Design the piece that turns the corner between a robot's elbow drive and its forearm.

- Datum: the seat on which the drive's output lands, at the origin, with z pointing toward the drive.
- The drive brings a spigot of 106 h7, 8 mm long. The forearm brings one of 77 h7; its seat is centred at x = 66, z = −51.7 mm, and it leaves along +x.
- Both spigots have sixteen radial M3 threads, 3.5 mm from the seat, evenly spaced, the first 11.25° from the dowel.
- Each has a 3 mm dowel, 5 mm from the seat: the drive's toward +y, the forearm's toward +z.
- Rubber bands, up to 9.5 mm wide, cover the screws. They are 112 mm inside and 115 outside at the drive, 83 and 86 at the forearm.
- Load: up to 250 N m when the brake slips.
- A cable bundle passes from port to port.
- IP54, touched by people. 1,000 a year.

Two round ports of different size, at right angles and close together, ask for a hollow bend. I blend circles from 115 mm at the drive to 86 mm at the forearm, fanned about the inside corner. That leaves a smooth way for the cables and nothing sharp outside.

It is gravity die cast in A356 over a core, since such a cavity can't be milled from outside. The wall is 7 mm at the ports, where it backs the seats, and 4 mm half-way. There the bend is 98 mm across, with a section modulus of about 26,500 mm³, so 250 N m gives a nominal 9 MPa. The tight inside corner raises this, but there is ample room below the alloy's yield.

Each port ends in a milled neck, 8 mm long with a 3 mm wall, bored H7 to centre its spigot. Sixteen countersunk holes keep the heads under the band, and an open slot takes the dowel as the spigot slides in.

The part in CadQuery (millimetres):

```python
"""Elbow."""

from math import cos, pi, sin
import cadquery as cq

FOREARM_BACK = 129.7  # sideways, from the upper arm to the forearm
LARGE_R, LARGE_AXIS = 57.5, 78
SMALL_R = 43
PORT_SCREWS = 16
BAND_WALL = 1.5
NECK, NECK_WALL, SHOULDER = 8, 3, 2.5
SLIP = 0.04
LEAD_IN = 0.4
PORT_HEAD = 5.5
PORT_CLEAR = 3.4
PORT_SCREW_Z = 3.5
SUNK = 0.3
DOWEL, DOWEL_SLOT = 3, 5
ELBOW_REACH = 66
ELBOW_OFFSET = FOREARM_BACK - LARGE_AXIS
ELBOW_WALL = 4
ELBOW_CLOCKS = (90, 180)


def neck(r, clock=0):
    """The neck of a port, with the countersinks of its screws and, at that angle, the slot of its dowel."""
    neck_r = r - BAND_WALL
    spigot_r = neck_r - NECK_WALL
    part = (
        cq.Workplane("XZ")
        .polyline([
            (spigot_r, 0), (neck_r, 0), (neck_r, NECK),
            (spigot_r + LEAD_IN, NECK), (spigot_r, NECK - LEAD_IN),
        ])
        .close()
        .revolve(360, (0, 0, 0), (0, 1, 0))
    )

    hole_r = PORT_CLEAR / 2
    head_r = PORT_HEAD / 2 + 2 * SUNK
    bottom, top = spigot_r - 1, neck_r + SUNK
    screw = (
        cq.Workplane("XY", origin=(0, 0, PORT_SCREW_Z))
        .polyline([(bottom, 0), (bottom, hole_r), (top - head_r + hole_r, hole_r), (top, head_r), (top, 0)])
        .close()
        .revolve(360, (0, 0, 0), (1, 0, 0))
    )
    for k in range(PORT_SCREWS):
        part = part.cut(screw.rotate((0, 0, 0), (0, 0, 1), (k + 0.5) * 360 / PORT_SCREWS))

    slot = (
        cq.Workplane("XY")
        .box(3 * NECK_WALL, DOWEL + SLIP, DOWEL_SLOT)
        .translate((neck_r, 0, NECK - DOWEL_SLOT / 2))
        .rotate((0, 0, 0), (0, 0, 1), clock)
    )
    return part.cut(slot)


def elbow_form(hollow=False):
    """Circles fanned about the inner corner, from the large port down to the small one."""
    end_wall = BAND_WALL + NECK_WALL + SHOULDER
    sections = []
    for share in [k / 6 for k in range(7)]:
        a = share * pi / 2
        inner = (ELBOW_REACH - LARGE_R) * (1 - share) + (ELBOW_OFFSET - SMALL_R) * share
        outer = ((cos(a) / (ELBOW_REACH + LARGE_R)) ** 2 + (sin(a) / (ELBOW_OFFSET + SMALL_R)) ** 2) ** -0.5
        out = cq.Vector(-cos(a), 0, -sin(a))
        plane = cq.Plane(
            origin=cq.Vector(ELBOW_REACH, 0, 0) + out * ((outer + inner) / 2),
            xDir=out,
            normal=cq.Vector(sin(a), 0, -cos(a)),
        )
        radius = (outer - inner) / 2
        if hollow:
            radius -= ELBOW_WALL + (end_wall - ELBOW_WALL) * cos(2 * a) ** 2
        sections.append(cq.Workplane(plane).circle(radius).val())
    return cq.Workplane(obj=cq.Solid.makeLoft(sections))


outlet = (
    neck(SMALL_R, ELBOW_CLOCKS[1])
    .rotate((0, 0, 0), (0, 1, 0), 90)
    .translate((ELBOW_REACH, 0, -ELBOW_OFFSET))
)

result = (
    elbow_form()
    .cut(elbow_form(hollow=True))
    .union(neck(LARGE_R, ELBOW_CLOCKS[0]))
    .union(outlet)
)
```
